A generator's rotor hangs from its shaft, and this piece, one of two alike, passes the 250 kN from the shaft to the bearing collar. The shaft has a groove 150 mm in diameter and 25 wide, with 1 mm root radii, under a head 168 across that nothing closed can pass; the groove's lower edge is level with the collar's top, which is flat from radius 85 to 148 and has four M10 threads at radius 103, 90° apart. A wheel with a bore of 240.2 is later set round the pair on the collar; it all turns at 600 r/min, at worst 1,200, and 100 pieces are needed a year.

The head is wider than the groove, so the ring has to come in from the sides as two halves. They stop 2 short of each other, which keeps them from butting before they seat.

The shaft's head presses on the ring between radii 76.1 and 84: 250,000/3,940 = 63 MPa. The ring then shears at the collar's bore: 250,000/13,250 = 19 MPa. C45 takes both easily.

Each half is flame-cut from plate, milled from both sides and ground to the groove's 25. The bore of 150.2 leaves 0.1 a side, and 1 mm chamfers clear the root radii. The outside is 240, so the wheel's bore keeps the halves in. Two 11 holes in each half take M10 screws, which only hold it down.

The part in CadQuery (millimetres):

```python
"""Lock ring half."""

import cadquery as cq

CLEAR = {4: 4.5, 5: 5.5, 6: 6.6, 8: 9, 10: 11, 12: 13.5, 16: 17.5}
EDGE = 1
LOCK_T = 25
LOCK_R, LOCK_BORE, LOCK_SCREW_R, SPLIT = 120, 150.2, 103, 1

ring = (
    cq.Workplane("XY")
    .circle(LOCK_R)
    .circle(LOCK_BORE / 2)
    .extrude(LOCK_T)
    .edges("%CIRCLE")
    .chamfer(EDGE)
    .faces(">Z")
    .workplane(origin=(0, 0, 0))
    .polarArray(LOCK_SCREW_R, 45, 360, 4)
    .hole(CLEAR[10])
)

keep = (
    cq.Workplane("XY", origin=(SPLIT, 0, 0))
    .box(2 * LOCK_R, 3 * LOCK_R, 3 * LOCK_T, centered=(False, True, True))
)

half = ring.intersect(keep)

result = half
```
